- Short upright strut that carries the front of a robot's lift on a swinging frame and lets the two tilt against each other.
- Connects two parallel 16 mm pins, the upper one 27 mm directly above the lower.
- Each pin runs in a flanged bronze bush, 20 mm outside, with 10 mm of length to be seated.
- Load: up to 5 kN, pushing the pins together. Movement is a few degrees, slow and frequent.
- A floor plate lies 29 mm below the lower pin's centre, and the frame can drop by 10 mm.
- Dry, dusty warehouse.
- Two per robot, 4,000 a year.

With two bushes so close together, the simplest strut is a flat plate with round ends. It is laser-cut from 10 mm S235, which seats the bushes over their full length, and the holes are reamed to 20 for the press fit.

The plate is 33 wide and 60 long. That leaves 6.5 mm of steel on each side of a bush. Even if the whole 5 kN passed through those two strips, the stress would be 5,000 / (13 × 10) = 38 MPa, so a stronger steel gains nothing.

The end radius of 16.5 also fits the room below: with the frame fully down, 19 mm remains under the lower pin, so the link clears the floor plate by 2.5 mm. Pressure in the bushes is 5,000 / (16 × 10) = 31 MPa. The link is zinc-plated, with the reamed holes masked.

The model, in build123d:

```python
"""Link. z is up, and the origin lies midway between the pins, 13.5 above the lower one's centre."""

from build123d import *

SIDES = (-1, 1)  # lower and upper hole
LINK_Z = (58, 85)
BUSH_D = 20
LINK_T = 10


def rounds(spots, d, start, end, plane=Plane.XY, mode=Mode.ADD, taper=0):
    with BuildSketch(plane.offset(start)) as sketch:
        with Locations(*spots):
            Circle(d / 2)
    extrude(sketch.sketch, end - start, taper=taper, mode=mode)


def holes(spots, d, start, end, plane=Plane.XY):
    rounds(spots, d, start, end, plane, Mode.SUBTRACT)


centres = LINK_Z[1] - LINK_Z[0]
with BuildPart() as link:
    with BuildSketch(Plane.XZ):
        SlotCenterToCenter(centres, 33, rotation=90)
    extrude(amount=LINK_T / 2, both=True)
    holes([(0, s * centres / 2) for s in SIDES], BUSH_D, -LINK_T, LINK_T, Plane.XZ)

result = link.part
```
